In a miniature bellows pump, a flat link is driven by a crank, and this part is the crank pin.
- The crank is brass, 3 mm thick, with an M1.6 thread through it.
- The link lies on the crank's face. It is 1.0 mm thick and has a reamed 2.00 mm hole. It must turn freely and stay on.
- The crank turns at about 290 rpm for 15 s at a time, and the pump loads the pin with about 0.2 N, alternating.
- A repairer must be able to take the link off with a screwdriver.
- Quantity: 120 a year.

A plain screw would either clamp the link or work loose, so pin and screw become one turned piece with a shoulder. C45 gives a smooth, hard-wearing journal against the link.

The shoulder is 1.96 mm in diameter, 0.04 mm under the hole, and 1.1 mm long, so the link has 0.1 mm of end play once the shoulder is tight on the crank. The head is 3.6 mm across, 0.9 mm thick, with a slot 0.4 mm wide.

Below the shoulder a relief of 1.15 mm diameter and 0.9 mm length lets the thread run out, so the shoulder seats flat. Then follow 1.6 mm of M1.6 thread, well inside the crank. The relief is the thinnest section, but 0.2 N at half the link's height, 1.4 mm above the relief's foot, bends it with at most about 2 MPa. Thread lock keeps it from turning out.

The part in build123d (millimetres):

```python
"""Short shoulder screw."""

import math
from build123d import *

PIVOT = 2
RUN = 0.04
M16 = 1.6
SHOE_T = 4
LINK_T = 1
TAB_T = 3
SHAFT = PIVOT - RUN
RELIEF, SCREW_SLOT = (1.15, 0.9), (0.4, 0.45)
SHOULDER_SCREW = {name: (-2.5, (M16, -RELIEF[1]), (RELIEF[0], 0), (SHAFT, grip + 0.1), (3.6, grip + 1)) for name, grip in (("short", LINK_T), ("long", TAB_T), ("shoe", SHOE_T))}


def rounded(corners):
    """A face through (x, y) or (x, y, radius of that corner)."""
    spots, marks = [Vector(c[0], c[1]) for c in corners], []
    for k, here in enumerate(spots):
        back, on, radius = (spots[k - 1] - here).normalized(), (spots[(k + 1) % len(spots)] - here).normalized(), (*corners[k], 0)[2]
        half = math.radians(back.get_angle(on)) / 2
        leg = min(radius / math.tan(half), 0.49 * (spots[k - 1] - here).length, 0.49 * (spots[(k + 1) % len(spots)] - here).length)
        marks.append((here + back * leg, here + (back + on).normalized() * leg * (1 - math.sin(half)) / math.cos(half), here + on * leg) if radius else (here,))
    arcs = [Edge.make_three_point_arc(*m) for m in marks if len(m) == 3]
    face = Face(Wire(arcs + [Edge.make_line(a[-1], b[0]) for a, b in zip(marks, marks[1:] + marks[:1])]))
    return face if face.normal_at().Z > 0 else -face


def stepped(sizes, lead=0.15):
    """The half section (r, z) of a turned piece, with a lead-in at both ends."""
    start, *rows = sizes
    line = [(d / 2, z) for (d, end), begin in zip(rows, [start, *(z for _, z in rows)]) for z in (begin, end)]
    (r0, z0), (r1, z1) = line[0], line[-1]
    return [(0, z0), *([(r0 - lead, z0), (r0, z0 + lead), *line[1:-1], (r1, z1 - lead), (r1 - lead, z1)] if lead else line), (0, z1)]


def turned(section, mode=Mode.ADD):
    revolve(Plane.XZ * rounded(section), Axis.Z, mode=mode)


def slotted(top, width, depth):
    with Locations((0, 0, top)):
        Box(10, width, 2 * depth, mode=Mode.SUBTRACT)


kind = "short"

sizes = SHOULDER_SCREW[kind]
with BuildPart() as screw:
    turned(stepped(sizes))
    slotted(sizes[-1][1], *SCREW_SLOT)

result = screw.part
```
